Link the earth pin on a plug's axis to the place where the earth conductor is clamped. Depths are from the plug's face.

The pin offers a 3.0 mm shank and, in front of it, a 7 mm collar whose rear face is 5.72 mm deep; the shank is riveted over at 7.5 mm. From there the way out is a straight channel 4.8 mm wide. The conductor, 14 to 8 AWG, is pressed outward against the inner face of a flat tail, from 11 to 21 mm deep, with 2.1 kN. The clamp's opening is 5.0 mm wide, and the tail's outer face must lie 15.2 mm from the axis. The tail ends at 23 mm in a tapered seat, 4.55 x 1.73 mm at its bottom.

It carries fault current only. We need 100,000 a year.

The rivet length and the tapered seat both call for metal 1.78 mm thick, so I stamp the part from C260 brass strip of that thickness. It is an L with a single right-angle bend and a single pierced hole, which keeps the tool simple. The bend has an inside radius of 1.5 mm, about 0.8 of the thickness.

The strap is 4.6 mm wide, so it drops into the channel and through the clamp's 5 mm opening with 0.2 mm on either side in the clamp. Its section is 4.6 × 1.78 = 8.2 mm² all the way out.

At the pin the strap widens into a round eye of 7 mm, the collar's own diameter. With a 3.1 mm hole that leaves a ring nearly 2 mm wide to rivet against. The eye runs into the strap with 1 mm fillets, and the tail's end corners are rounded by 0.6 mm to enter the seat.

The model, in CadQuery:

```python
"""Ground terminal. A strap: its eye is riveted to the pin, the earth conductor is clamped to its plain, flat tail.

The pin's axis is z and the plug's face is z = 0; depths run to -z.
"""

import cadquery as cq

FIT = 0.05
BLADE_T = 1.78
BEND_R = 1.5
JOINT_Z = -7.5
TAIL_W = 4.6
TAIL_END = -23
STRAP_R = 15.2
COLLAR_D = 7
RIVET_D = 3
STRAP_Z = JOINT_Z + BLADE_T

inner = STRAP_R - BLADE_T
side = [
    (0, JOINT_Z),
    (inner, JOINT_Z),
    (inner, TAIL_END),
    (STRAP_R, TAIL_END),
    (STRAP_R, STRAP_Z),
    (0, STRAP_Z),
]
collar = cq.Workplane("XY", origin=(0, 0, JOINT_Z)).circle(COLLAR_D / 2).extrude(BLADE_T)

strap = (
    cq.Workplane("XZ")
    .polyline(side)
    .close()
    .extrude(TAIL_W / 2, both=True)
    .edges(cq.selectors.NearestToPointSelector((inner, 0, JOINT_Z)))
    .fillet(BEND_R)
    .edges(cq.selectors.NearestToPointSelector((STRAP_R, 0, STRAP_Z)))
    .fillet(BEND_R + BLADE_T)
    .union(collar)
)
strap = strap.edges("|Z").edges("<X").fillet(1)
strap = strap.edges("|X").edges("<Z").fillet(0.6)
strap = strap.faces(">Z").workplane(origin=(0, 0, 0)).hole(RIVET_D + 2 * FIT)

result = strap
```
